Pump wheel for a pool robot, 50,000 a year. It moves about 1.1 L/s at 1,280 rpm, equally well in either direction. Its swirl must also drag the surrounding head round, which turns freely between two stops half a turn apart.

Heights are from the chamber floor. Water enters through a central Ø32 hole. The chamber wall is at 42 mm radius. The roof is at 20.8 mm over the centre, dips to 17.2 mm between 12 and 14.5 mm radius, and rises again outward. The shaft is Ø5 and ends at 19.5 mm. Its top 15 mm has a flat 1.5 mm from the axis, with a shoulder below. A separate ring, Ø57 with a Ø36 eye, closes the wheel's underside between 1.5 and 3.3 mm, and is joined to it for good.

Torque is 0.114 N m running and 0.25 N m in a jam. With the chamber open, the owner must be able to lift the wheel off without tools. Expect sand, hair and chlorine.

Pumping both ways rules out curved vanes, so the four vanes are straight and radial, 2 mm thick and 10.2 mm high. They hang from a Ø57 disc and start inside the eye. Two more walls, radial too, run on past the rim as paddles, from 14 to 35.5 mm radius. They stir the water near the chamber's wall, and that drags the head round.

The paddles stand at 125° and 305°, so all six walls are 60° apart and meet the water alike in both directions. Paddles along chords, 18 mm off the middle, would both lean the same way round, 39° off the radius at the rim. Water passes the rim at about 0.6 m/s, so the lean would add some 0.5 m/s to the 3.8 m/s of swirl along them one way and take as much off the other way, or 13%.

I mould it in glass-filled PP, which resists chlorine, stays stiff and can be welded to its ring. Six Ø1.5 pegs on the vanes and paddles place the ring, all at 23.5 mm radius. I ask the ring's designer to put its Ø1.6 holes on the same lines, the paddles' two at 125° and 305°. The disc has four Ø2.5 holes, turned so that each clears the nearest wall by 1.9 mm.

A D-shaped bore with 0.04 mm of play drives the wheel, so it lifts straight off. The hub is as long as the flat, 15 mm. In a jam, 250 N mm acts about 1.3 mm off the middle of the flat, some 190 N over 30 mm², or 6 MPa on average. The hub rests on the shaft's shoulder and ends 1.3 mm under the roof, which keeps the wheel on the shaft.

The model, in build123d:

```python
"""Impeller. Z is measured from the pool's floor; the chamber's floor lies at Z = 146."""

import functools
import math
from build123d import *

DRAFT, RIB_DRAFT = 1, 0.6
IMPELLER_D, VANE_ANGLES, VANE_T = 57, (5, 65, 185, 245), 2
PADDLE_ANGLES, PADDLE_TIP_R = (125, 305), 35.5
IMPELLER_Z, IMPELLER_RING_T, IMPELLER_DISC_Z, IMPELLER_DISC_T = 147.5, 1.8, 159.5, 2
IMPELLER_EYE_D, IMPELLER_HUB_D, IMPELLER_TOP_Z = 36, 10, 165.5
IMPELLER_HOLE_R, IMPELLER_HOLE_D = 16, 2.5
SHAFT_Z, SHAFT_L, SHAFT_D = 107.5, 58, 5
SHAFT_FLAT_L = 15
SHAFT_FLAT = 1.5
ADD = Mode.ADD
CUT = Mode.SUBTRACT


def polar(r, angle):
    return r * math.cos(math.radians(angle)), r * math.sin(math.radians(angle))


def lean(height, draft=DRAFT):
    """How far a drafted face moves over a height."""
    return abs(height) * math.tan(math.radians(draft))


def outline(*corners, plane=Plane.XY):
    """A closed sketch through corners (x, y) or (x, y, radius)."""
    points = [c[:2] for c in corners]
    if sum(a[0] * b[1] - a[1] * b[0] for a, b in zip(points, points[1:] + points[:1])) < 0:
        points.reverse()
    with BuildSketch(plane) as sketch:
        Polygon(*points, align=None)
        for x, y, *radius in corners:
            if radius and radius[0]:
                fillet(sketch.vertices().sort_by_distance((x, y, 0))[0], radius[0])
    return sketch.sketch


def post(d, z0, z1, mode=ADD, draft=RIB_DRAFT):
    """A round boss or cored hole at each current location: d across at z0, tapering toward z1."""
    base = Plane((0, 0, z0), z_dir=(0, 0, z1 - z0))
    height = abs(z1 - z0)
    add(Solid.make_cone(d / 2, d / 2 - lean(height, draft), height, base) if draft else Solid.make_cylinder(d / 2, height, base), mode=mode)


def bore(d, z0, z1):
    """A short hole through a wall, without draft."""
    post(d, z0, z1, CUT, draft=0)


def slab(x0, x1, y0, y1, z0, z1, r=0, draft=RIB_DRAFT):
    """A rectangular body of the given size at z0, tapering toward z1."""
    with BuildPart() as body:
        extrude(outline((x0, y0, r), (x1, y0, r), (x1, y1, r), (x0, y1, r), plane=Plane.XY.offset(z0)), z1 - z0, taper=draft)
    return body.part


def pad(*sizes, mode=ADD, **shape):
    """A rib, pad or pocket at each current location."""
    add(slab(*sizes, **shape), mode=mode)


VANE_Z = IMPELLER_Z + IMPELLER_RING_T
HUB_Z = SHAFT_Z + SHAFT_L - SHAFT_FLAT_L
VANE_PEG_R, VANE_PEG_D = 23.5, 1.5
VANE_PEGS = [polar(VANE_PEG_R, a) for a in VANE_ANGLES + PADDLE_ANGLES]


@functools.cache
def make_impeller():
    """It pumps whichever way it turns, and its swirl drags the head the same way, up to a stop."""
    disc_top = IMPELLER_DISC_Z + IMPELLER_DISC_T
    with BuildPart() as impeller:
        post(IMPELLER_D, IMPELLER_DISC_Z, disc_top, draft=DRAFT)
        post(IMPELLER_HUB_D, disc_top, IMPELLER_TOP_Z, draft=DRAFT)
        post(IMPELLER_HUB_D, IMPELLER_DISC_Z, HUB_Z, draft=DRAFT)
        with Locations(*[Rot(0, 0, a) for a in VANE_ANGLES]):
            pad(IMPELLER_EYE_D / 2 - 4, IMPELLER_D / 2 - 0.3, -VANE_T / 2, VANE_T / 2, IMPELLER_DISC_Z, VANE_Z)
        with Locations(*[Rot(0, 0, a) for a in PADDLE_ANGLES]):  # two radial paddles run on past the rim, and stir the water along the head's wall alike both ways
            pad(IMPELLER_EYE_D / 2 - 4, PADDLE_TIP_R, -VANE_T / 2, VANE_T / 2, IMPELLER_DISC_Z, VANE_Z)
        with Locations(*VANE_PEGS):  # pegs that locate the ring for welding
            post(VANE_PEG_D, VANE_Z, IMPELLER_Z + 0.2, draft=0)
        with PolarLocations(IMPELLER_HOLE_R, 4, 20):  # each 15 degrees from the nearest vane or paddle
            bore(IMPELLER_HOLE_D, IMPELLER_DISC_Z, disc_top)
        with BuildSketch(Plane.XY.offset(IMPELLER_DISC_Z)):  # parallel D bore; it lifts off the shaft, and the head cover keeps it on
            Circle(SHAFT_D / 2 + 0.04)
            with Locations((SHAFT_FLAT + SHAFT_D / 2 + 0.04, 0)):
                Rectangle(SHAFT_D, SHAFT_D, mode=CUT)
        extrude(amount=IMPELLER_DISC_Z - HUB_Z, both=True, mode=CUT)
    return impeller.part


result = make_impeller()
```
